- Foot under the middle of a 2.5 m steel box beam. It rests on a milled seat and sets the beam's height.
- Datum: the line of the seat's screws and its middle.
- Seat: 660 mm long, 15.7 mm thick, reaching from 18 mm ahead of the line to 63 mm behind it. It has eight holes for M10 × 30 screws at 85 mm pitch, put in from below.
- Beam: 100 mm wide tube with 8 mm walls. Its flat underside runs from 36 mm ahead of the line to 32 mm behind it, between rounded corners. The tube is closed, so nobody can reach inside.
- Behind the beam: an upright face, to which eight M12 screws hold it, four at 350 mm to each side of the middle. They keep the carriage, which hangs in front, from tipping the beam.
- Loads: 3.8 kN of weight; 1.7 kN m when the carriage stands at one end; 4 kN along the beam, 170 mm above the seat.
- Quantity: 80 a year.

A tube wall of 8 mm is neither flat enough to set a height nor thick enough for M10 threads, and no nut can be held inside. So a bar of S235 plate, 660 × 56 mm, is laser-cut and welded to the underside, then milled together with the beam's other seats. Over 3 mm comes off and 15.7 mm is left.

Each screw passes the seat and enters 30 − 15.7 = 14.3 mm of thread, ending short of the tube.

Width is set by the tube: 56 mm stays on the flat between the rounded corners and leaves room for a weld along each side. The length matches the seat, which puts the outer screws 297.5 mm from the middle. If these screws took the whole end load alone, the outermost would see about 1.7 kN from the weight and 0.7 kN from the drive.

The model, in build123d:

```python
"""Beam sole."""

from build123d import *

G15 = 15.7


def grid(xs, ys):
    return [(x, y) for x in xs for y in ys]


def row(count, pitch, centre=0.0):
    return [centre + (k - (count - 1) / 2) * pitch for k in range(count)]


COLUMN_W = 660
SEAT_BOLT_X = row(8, 85)
SOLE_W = 56
UP, DOWN = (Align.CENTER, Align.CENTER, Align.MIN), (Align.CENTER, Align.CENTER, Align.MAX)


def level(z):
    return Pos(0, 0, z)


def on(face, points):
    return [face * Pos(*p) for p in points]


def holes(face, points, d, depth):
    with Locations(*on(face, points)):
        Cylinder(d / 2, depth, align=DOWN, mode=Mode.SUBTRACT)


with BuildPart() as part:
    Box(COLUMN_W, SOLE_W, G15, align=UP)
    holes(level(G15), grid(SEAT_BOLT_X, [0]), 10, G15)

result = part.part
```
